A servo motor's angle sensor needs a holder that can be turned to set its zero and then locked. Sizes run rearwards from the holder's front face.
- Motor: a recess 46 mm across and 1.8 mm deep. Four 9 mm washers on a 52 mm circle clamp the holder.
- A spring, 26.4 to 31.6 mm across, pushes on the front face with 150 N.
- Sensor stator: 37 mm across, 16 mm long, starting at 2.5 mm and glued in. Its front rim has a slot for a 2 mm pin at radius 17.2 mm, at the bottom.
- Sensor rotor: 20 mm across, already on the shaft when the holder goes on.
- Six 1 mm wires leave the stator's top between 12 and 15 mm.
- A ring with an M38 × 0.75 thread, 3.5 mm thick, secures the stator from behind.
- 3,000 a year, inside a dry cover.

The holder is a round cup, pressure die-cast in A380 and turned where it locates something. Its flange is 45.96 mm across, which lets it turn in the recess without wandering. At 2 mm thick it stands 0.2 mm above the recess, so the washers clamp it. Above the flange the outside is 42.4 mm, just inside the washers' inner edges at radius 21.5 mm.

The front hole is 26 mm. It passes the 20 mm rotor and still leaves a face under the whole spring. The seat is 37.03 mm, a thin glue gap, and a 2 mm hole in the floor takes the pin that fixes the stator's angle.

A 2 mm wide relief ends the seat and gives the threading tool its run-out before 3 mm of thread. The wire notch is 7 mm wide and open to the rear, so the stator drops in with its wires attached.

The part in CadQuery (millimetres):

```python
"""Resolver housing."""

import math
import cadquery as cq

GLUE_GAP = 0.03  # on the diameter of a bonded seat
BOSS_OUT_D, BOSS_L, BOSS_DRAFT, BOSS_FLANGE_D, BOSS_FLANGE_T = 42.4, 22, 1.1, 46, 2
BOSS_PLAY, BOSS_FLOOR, BOSS_HOLE = 0.04, 2.5, 26
WIRE_NOTCH_W, WIRE_NOTCH_AT = 7, 14.5
RESOLVER_D = 37
CLAMP_THREAD = 38
CLAMP_RELIEF_D = 38.3
CLAMP_RELIEF_W = 2
CLAMP_THREAD_L = 3
RESOLVER_PIN = (2, 4)
RESOLVER_PIN_R = 17.2
RESOLVER_PIN_TURN = 270


def polar(radius, angle):
    return radius * math.cos(math.radians(angle)), radius * math.sin(math.radians(angle))


def lean(height, angle):
    return height * math.tan(math.radians(angle))


CLAMP_RELIEF_AT = BOSS_L - CLAMP_THREAD_L - CLAMP_RELIEF_W

flange, seat, thread, relief = (BOSS_FLANGE_D - BOSS_PLAY) / 2, (RESOLVER_D + GLUE_GAP) / 2, CLAMP_THREAD / 2, CLAMP_RELIEF_D / 2

housing = (
    cq.Workplane("XZ")
    .polyline([
        (BOSS_HOLE / 2, 0),
        (flange - 0.3, 0),
        (flange, 0.3),
        (flange, BOSS_FLANGE_T),
        (BOSS_OUT_D / 2, BOSS_FLANGE_T),
        (BOSS_OUT_D / 2 - lean(BOSS_L - BOSS_FLANGE_T, BOSS_DRAFT), BOSS_L),
        (thread, BOSS_L),
        (thread, BOSS_L - CLAMP_THREAD_L),
        (relief, BOSS_L - CLAMP_THREAD_L),
        (relief, CLAMP_RELIEF_AT),
        (seat, CLAMP_RELIEF_AT),
        (seat, BOSS_FLOOR),
        (BOSS_HOLE / 2, BOSS_FLOOR),
    ])
    .close()
    .revolve(360, (0, 0, 0), (0, 1, 0))
)

# notch for the resolver's wires
notch = (
    cq.Workplane("XZ")
    .center(0, WIRE_NOTCH_AT + 5)
    .slot2D(10 + WIRE_NOTCH_W, WIRE_NOTCH_W, 90)
    .extrude(-BOSS_FLANGE_D / 2)
)
housing = housing.cut(notch)

pin_hole = (
    cq.Workplane("XY")
    .center(*polar(RESOLVER_PIN_R, RESOLVER_PIN_TURN))
    .circle(RESOLVER_PIN[0] / 2)
    .extrude(BOSS_FLOOR)
)
housing = housing.cut(pin_hole)

result = housing
```
